A hydraulic cylinder raises a machine's tool coupling. Its rod end is held by a pair of these, one each side of the eye.

- Datum: the axis of the 20 mm rod pin, in the lift frame; y forward, z up.
- The rod's eye is 25 mm wide and has a radius of 20 mm.
- A cross tube, 40 × 60 mm, lies above: underside 27 mm up, from 30 mm behind the axis to 10 mm ahead.
- The coupling plate's rear face is 33 mm ahead, and runs from 93 mm below to 152 mm above.
- The cylinder pushes with 22.6 kN, forward and 30 to 43° upward, and pulls back with 13.7 kN.
- Open to mud and grass.
- Needed: 300 a year.

The thrust points into the corner between tube and plate, so the lug fills that corner. It bears on the tube's underside and on the plate, and pushing loads it mostly in compression. It also reaches up between the tube's front and the plate, which gives a weld 145 mm long on the plate.

Each lug takes 11.3 kN. In 8 mm S355 the pin presses on its hole with 11,300 / (20 × 8) = 71 MPa. When the cylinder pulls, 6.9 kN tries to tear out the rear edge. There 16 mm of metal is left, so two shear planes of 16 × 8 mm work at 27 MPa.

The hole is 20.3 mm: the pin stands still here and needs no bush. The lugs are set 26 mm apart, leaving the eye 1 mm.

It is a flat laser-cut piece, the same for left and right, with its lower rear corner rounded.

CAD program (CadQuery, mm):

```python
"""Lift lug."""

import cadquery as cq

LUG = 8
CROSS_TUBE = (40, 60, 4)
RAM_ROD = (1178, 318)
PIN_D = 20
COUPLING_Y = 1211
LIFT_TUBE_AT = (1168, 375)


def about(origin, points):
    """Points measured from origin."""
    return [(p[0] - origin[0], p[1] - origin[1]) for p in points]


def make_lift_lug():
    (y, z), (w, h, _) = LIFT_TUBE_AT, CROSS_TUBE
    corners = about(RAM_ROD, [
        (y - w / 2 + 6, z - h / 2),
        (y - w / 2 + 2, 296),
        (COUPLING_Y, 270),
        (COUPLING_Y, z + h / 2 + 10),
        (y + w / 2, z + h / 2 - 6),
        (y + w / 2, z - h / 2),
    ])
    return (
        cq.Workplane("YZ")
        .polyline(corners).close()
        .moveTo(0, 0).circle((PIN_D + 0.3) / 2)
        .extrude(LUG / 2, both=True)
        .edges(cq.selectors.NearestToPointSelector((0, *corners[1])))
        .fillet(22)
    )


result = make_lift_lug()
```
